Cover the front, top and back of the roll drive that rides on a press loader's saddle. Two flat side sheets, welded in, complete the cover and screw to the deck.

Datum: deck's top on its centre line; y to the rear, z up, in mm.
- Deck: 113 wide, from y = −112 to 190, 12 thick.
- The arm's flange, 92 in diameter, turns about an axis at z = 62 and passes out through the front, to y = −116. A stop pin in its rim turns with it behind the front, out to a radius of 54 and forward to y = −111.5.
- Contents: a housing up to z = 182 between y = −58 and −13, then a 200 W motor up to z = 177 as far as y = 115. Both warm up.
- A small hood, 34 × 26, will be welded over an air outlet on top at x = 36, y = −45.
- It must lift off upwards.
- Oil mist; visible from all sides; 300 a year.

One strip of 1.5 mm DC01, laser cut flat and then rolled, makes front, top and back without a seam between them. It is 117 mm wide, so the side sheets fit inside its edges and leave 114 mm between them, which gives 0.5 mm on each side of the deck. A strip of 116 mm would leave 113 mm, the deck's own width, and once painted the cover would jam on the deck.

The front stands at y = −114 and slopes back to a flat top at z = 221, above the housing. The back leans outwards on its way down, past the deck's end, and hides most of the deck's edge. Inside bend radii are 18 and 14 mm.

The arm's opening is 96 mm wide and rises to z = 110, which leaves 2 mm beside and above the turning flange. The flange's stop pin passes 1 mm behind the front sheet. It is open at the bottom, so the cover lifts off with the arm in place.

For cooling, eleven slots of 3 × 56 mm in the front and a 20 × 14 mm outlet under the hood let air through. The slots lie between z = 119 and 175, 3 mm below the front's bend and 9 mm above the arm's opening. If they stood 5 mm higher, they would end 1.9 mm inside the bend, and a film of up to 0.1 mm would be left uncut there.

The part in CadQuery (millimetres):

```python
"""Rear cover skin."""

import cadquery as cq


def row(count, pitch, middle=0):
    return [middle + (k - (count - 1) / 2) * pitch for k in range(count)]


SKIN = 1.5  # sheet of all covers

SWING_REDUCER_OUTPUT_Z = 56
REACH_GUIDE_BLOCK_HEIGHT = 28
ARM_Z = 1062  # roll axis above the floor
HEAD_Z = 814
TABLE_Z = HEAD_Z + SWING_REDUCER_OUTPUT_Z
TABLE_H = 46
MODULE_Z = TABLE_Z + TABLE_H
REACH_RAIL_Z = 10
SADDLE_Z = REACH_RAIL_Z + REACH_GUIDE_BLOCK_HEIGHT
CHEEK_H = 34
DECK_Z = MODULE_Z + SADDLE_Z + CHEEK_H
DECK_T = 12
DECK_TOP = DECK_Z + DECK_T
REAR_COVER_W, REAR_COVER_TOP = 117, 1221  # the side sheets inside it clear the deck by 0.5 on each side
REAR_COVER = [(-114, DECK_TOP + 4), (-114, 1187, 18), (-75, REAR_COVER_TOP, 18), (155, REAR_COVER_TOP, 14), (198, DECK_Z + 1)]
ARM_OPENING = (96, 28)
VENTS, VENT_SIZE, VENT_Z = row(11, 9), (3, 56), 1147  # between the arm's opening and the front's bend
TOP_HOOD, TOP_HOOD_AT = (34, 26, 30), (36, -45)


def beside(path, gap, thickness=SKIN):
    """The line that runs gap to the left of a sheet's face, for a path that turns left. A point's third number is the inside radius of the bend there."""
    ways = [(cq.Vector(*b[:2]) - cq.Vector(*a[:2])).normalized() for a, b in zip(path, path[1:])]
    points = []
    for k, point in enumerate(path):
        a, b = ways[max(k - 1, 0)], ways[min(k, len(ways) - 1)]
        mitre = cq.Vector(-a.y - b.y, a.x + b.x) / (1 + a.dot(b))
        radius = point[2] + thickness - gap if len(point) > 2 else 0
        points.append((point[0] + gap * mitre.x, point[1] + gap * mitre.y, radius))
    return points


def bent(path, width, thickness=SKIN):
    """A sheet that lies to the left of path, with its bends rounded."""
    outer, inner = beside(path, 0, thickness), beside(path, thickness, thickness)
    sheet = (
        cq.Workplane("YZ")
        .polyline([point[:2] for point in outer + inner[::-1]])
        .close()
        .extrude(width / 2, both=True)
    )
    # the inside of each bend first, so that the outside never cuts through the sheet
    for y, z, radius in inner + outer:
        if radius:
            sheet = sheet.edges("|X").edges(cq.selectors.NearestToPointSelector((0, y, z))).fillet(radius)
    return sheet


HOUSING_LOW = DECK_TOP - ARM_Z
REAR_PATH = [(y, z - DECK_TOP, *r) for y, z, *r in REAR_COVER[::-1]]

front = REAR_COVER[0][0]
skin = bent(REAR_PATH, REAR_COVER_W)

arm_opening = (
    cq.Workplane("XZ", origin=(0, front, 0))
    .rect(ARM_OPENING[0], 2 * (ARM_OPENING[0] / 2 - HOUSING_LOW))
    .extrude(-SKIN)
    .edges("|Y")
    .fillet(ARM_OPENING[1])
)
vents = (
    cq.Workplane("XZ", origin=(0, front, 0))
    .pushPoints([(x, VENT_Z - DECK_TOP) for x in VENTS])
    .slot2D(VENT_SIZE[1], VENT_SIZE[0], 90)
    .extrude(-SKIN)
)
hood_opening = (
    cq.Workplane("XY", origin=(*TOP_HOOD_AT, REAR_COVER_TOP - DECK_TOP))
    .rect(TOP_HOOD[0] - 14, TOP_HOOD[1] - 12)
    .extrude(-SKIN)
    .edges("|Z")
    .fillet(3)
)

result = skin.cut(arm_opening).cut(vents).cut(hood_opening)
```
